A robot's shoulder has a cast aluminium barrel that turns beside a fixed cable housing. Cables pass from one to the other, and dust must stay out. We need the running surface for the seal between them.

All distances are from the barrel's end face, outward. The barrel has a bore of 125 mm, 5 mm deep. The housing holds a rubber lip seal of 125 × 137 × 4 mm, which lies from 2 to 6 mm. From 6 to 8 mm the housing has a 127 mm hole, and beyond that there is free space. The cables need at least 115 mm of clear bore.

The joint swings 230° at up to 240°/s, and the castings can warm by 40 K. The part carries no load besides the lip. We build 2,000 arms a year.

A plain ring does the job: pressed into the barrel, standing out of it, with the lip running on its outside. It is 14 mm long, so 5 mm sit in the bore and 9 stand out, which carries the surface 3 mm past the seal.

The outside is 125.1 mm, 0.1 over the bore. The ring is aluminium because the barrel is. A steel ring would grow less, and in a 40 K rise would lose about 11 × 10⁻⁶ × 125 × 40 = 0.055 mm of that grip. Bare aluminium would wear under a lip, so the ring is hard-anodised.

It is turned from 6061 tube, which wastes little metal on a wall of 3 mm. The clear bore is 119 mm. Chamfers of 0.5 mm outside start the ring in its seat and lead the lip on; 1 mm chamfers inside keep edges off the cables.

The model, in CadQuery:

```python
"""Axis 2 sealing ring. z = 0 is its inner end, at the bottom of the bore; the barrel's end face is at z = 5, and outward is +z."""

import cadquery as cq

LEAD_IN = 0.5
RING_2 = (125, 137)


def edge(r, z0, z1, chamfer):
    """A straight stretch with both ends broken; the chamfer is negative on an outside."""
    return [(r + chamfer, z0), (r, z0 + abs(chamfer)), (r, z1 - abs(chamfer)), (r + chamfer, z1)]


PRESS = 0.1  # the sealing rings are this much over their seats, and grow with heat as the castings do


def sealing_ring_profile(d):
    return edge((d + PRESS) / 2, 0, 14, -LEAD_IN), edge(d / 2 - 3, 0, 14, 1)


outside, inside = sealing_ring_profile(RING_2[0])

result = (
    cq.Workplane("XZ")
    .polyline(outside + inside[::-1])
    .close()
    .revolve(360, (0, 0, 0), (0, 1, 0))
)
```
